Opposite its driven side, the swinging frame of a tilt head needs a free pivot on the back of the servo, 300 a year, indoors. From the servo's rear face, outward along the tilt axis, a fixed plastic boss of 5.8 mm, chamfered 0.3 mm at its end, reaches 3.6 mm, with a 9 mm collar round its first 0.9 mm; a fixed washer of 10.46 mm sits on the boss's end, and the frame's 2 mm leg has its inner face at 4.4 mm, with eight 2.2 mm holes on a 16 mm circle for M2 x 5 screws. The pivot must follow the leg 0.5 mm inward and 0.3 mm outward, as frames are bent a little differently, stay within 11 mm of the axis, and bear 79 N sideways when the frame is driven against its stop.

The pivot has to turn on the boss and slide along it, so it is a plain disc trapped between collar and washer. I turn it from 6061, since eight M2 threads need metal, then ream, tap and anodise it.

It is 20 mm across and 3 mm thick, the full length that a 5 mm screw has left after the 2 mm leg. With its face on the leg, its back is at 1.4 mm, which leaves the 0.5 mm to the collar. A recess 1.1 mm deep puts its floor 0.3 mm under the washer, for the outward float.

The bore is 6.0 mm, with 0.1 mm of play all round. The recess is 10.8 mm, with 0.17 mm round the washer, so the boss takes the load first. With the disc fully outward, 1.3 mm of bore bears on it: 79 / (5.8 × 1.3) = 10.5 MPa, which the plastic boss can take.

The part in CadQuery (millimetres):

```python
"""Idler disc. Its back lies at z = 0, 1.4 mm out from the servo's rear face; z points outward, to the leg."""

import cadquery as cq

DISC_D, DISC_T, RING_D, RING_COUNT = 20.0, 3.0, 16.0, 8
RECESS_DEPTH = 0.8
DISC_CHAMFER = 0.3
RIM_CHAMFER = 0.5
IDLER_BORE = 6.0
IDLER_RECESS_D = 10.8  # idler and right leg turn round their washer
IDLER_FLOAT_OUT = 0.3


def disc_rim(top):
    r, c = DISC_D / 2, RIM_CHAMFER
    return [(r - c, top - DISC_T), (r, top - DISC_T + c), (r, top - c), (r - c, top)]


def disc_recess(top, diameter, depth, bore):
    r, c = diameter / 2, DISC_CHAMFER
    return [(r + c, top), (r, top - c), (r, top - depth), (bore / 2, top - depth)]


bore, c = IDLER_BORE / 2, DISC_CHAMFER
profile = [
    (bore, c),
    (bore + c, 0),
    *disc_rim(DISC_T),
    *disc_recess(DISC_T, IDLER_RECESS_D, RECESS_DEPTH + IDLER_FLOAT_OUT, IDLER_BORE),
]

result = (
    cq.Workplane("XZ")
    .polyline(profile)
    .close()
    .revolve(360, (0, 0, 0), (0, 1, 0))
    .faces(">Z")
    .workplane(origin=(0, 0, 0))
    .polarArray(RING_D / 2, 0, 360, RING_COUNT)
    .hole(2.0)
)
```
